The blade of a travelling stone saw throws water and grit toward the left wall. A hanging screen travels with the bridge and catches it.

Sizes count from the middle of the row of fixing screws, which lies 1,595 mm above the floor.
- Fixing: four M6 screws in a level row, 130 mm apart, under a clamping bar 440 × 40 mm.
- Blade plane: 6 mm in front of the datum.
- Cover at least 200 mm ahead of the blade and 550 mm behind it.
- Lower edge between 200 and 300 mm above the floor.
- A cover frame stands in the same plane. It begins 230 mm behind the datum and reaches down to 309 mm below the row.
- People and offcuts knock against the screen; it must give way and fall back.
- Always wet.
- One per machine, 20 a year.

The screen has to yield when struck and hang straight again, which rules out sheet metal. EPDM rubber 3 mm thick does both where it is held along its top, and stands constant water. It is laser-cut from sheet, so the stepped outline needs no tool.

The upper part is 440 mm wide, matching the clamping bar, and passes 10 mm in front of the cover frame. Two millimetres below that frame the sheet widens to the rear, to 800 mm in all. It then reaches 214 mm ahead of the blade and 586 mm behind. The inner corner has a 5 mm radius, since a sharp notch would start a tear.

The top row can't hold the rear 360 mm, though, for a strip of this rubber standing on end folds under its own weight beyond about 130 mm. Hung from that row alone, the rear part droops, and the sure cover ends 226 mm behind the blade instead of 550. So the sheet has three more 6.6 mm holes, 331 mm below the row and 250, 400 and 550 mm behind the datum, and hangs there from a steel arm by M6 screws and nuts. The arm is asked of the clamping bar's designer: the bar becomes one 3 mm stainless plate, with a leg 40 mm wide down the rear edge of the upper part, an arm 40 mm high along the top of the rear part, and holes to match the sheet's. The arm's end gives some 3 mm per newton and would stay bent only beyond about 25 N. The left wall, 28 mm beside the sheet, stops a knock there at under 10 N, so the arm still yields and springs back.

The hem hangs 240 mm above the floor. The sheet covers 0.98 m², so at 1.2 kg/dm³ it weighs about 3.5 kg, or 35 N. Its centre of gravity lies 153 mm behind the middle of the row, so the row's rearmost screw takes about 21 N, and under 30 N with the leg and arm added. The bar spreads that along the top edge, and plain 6.6 mm holes are enough.

CAD program (build123d, mm):

```python
"""Curtain. About the middle of its row of screws."""

from build123d import *

CLEAR = {4: 4.5, 5: 5.5, 6: 6.6, 8: 9, 10: 11, 12: 13.5, 16: 17.5}  # ISO 273
EAR = 24
BEAM_Z = 1500
FOLD_H = 384
CURTAIN_FRONT, CURTAIN_BACK, CURTAIN_TOP, CURTAIN_HEM, CURTAIN_T = 1060, 1860, 1615, 240, 3
CURTAIN_BAR_L = 440
CURTAIN_BAR_W = 40
CURTAIN_PITCH = 130
CURTAIN_SCREWS = 4
CURTAIN_ARM_YS = (250, 400, 550)  # the clamping bar's arm carries the rear part by these screws
UP = Rot(0, 0, 0)


def row(count, pitch):
    """Evenly spaced places about zero."""
    return [(k - (count - 1) / 2) * pitch for k in range(count)]


def outline(*corners, on=Plane.XY):
    """A closed sketch through its corners; a third number rounds that corner."""
    with BuildSketch(on) as sketch:
        with BuildLine():
            Polyline(*[c[:2] for c in corners], close=True)
        make_face()
        for x, y, radius in [c for c in corners if len(c) == 3]:
            fillet(sketch.vertices().sort_by_distance((x, y, 0))[0], radius)
    return sketch.sketch


def raise_plate(sketch, thickness):
    extrude(sketch, amount=thickness, dir=(0, 0, 1))


def drill(points, d, face=UP, depth=None):
    with Locations(face), Locations(*points):
        Hole(d / 2, depth)


CURTAIN_AT = (CURTAIN_FRONT + CURTAIN_BAR_L / 2, CURTAIN_TOP - CURTAIN_BAR_W / 2)
CURTAIN_HOLES = [(y, 0) for y in row(CURTAIN_SCREWS, CURTAIN_PITCH)]

y, z = CURTAIN_AT
edge, under = CURTAIN_BAR_L / 2, BEAM_Z - FOLD_H / 2 - EAR - z
with BuildPart() as sheet:
    raise_plate(outline((-edge, CURTAIN_HEM - z), (CURTAIN_BACK - y, CURTAIN_HEM - z), (CURTAIN_BACK - y, under), (edge, under, 5), (edge, CURTAIN_TOP - z), (-edge, CURTAIN_TOP - z)), CURTAIN_T)
    drill(CURTAIN_HOLES, CLEAR[6])
    drill([(y, under - CURTAIN_BAR_W / 2) for y in CURTAIN_ARM_YS], CLEAR[6])

result = sheet.part
```
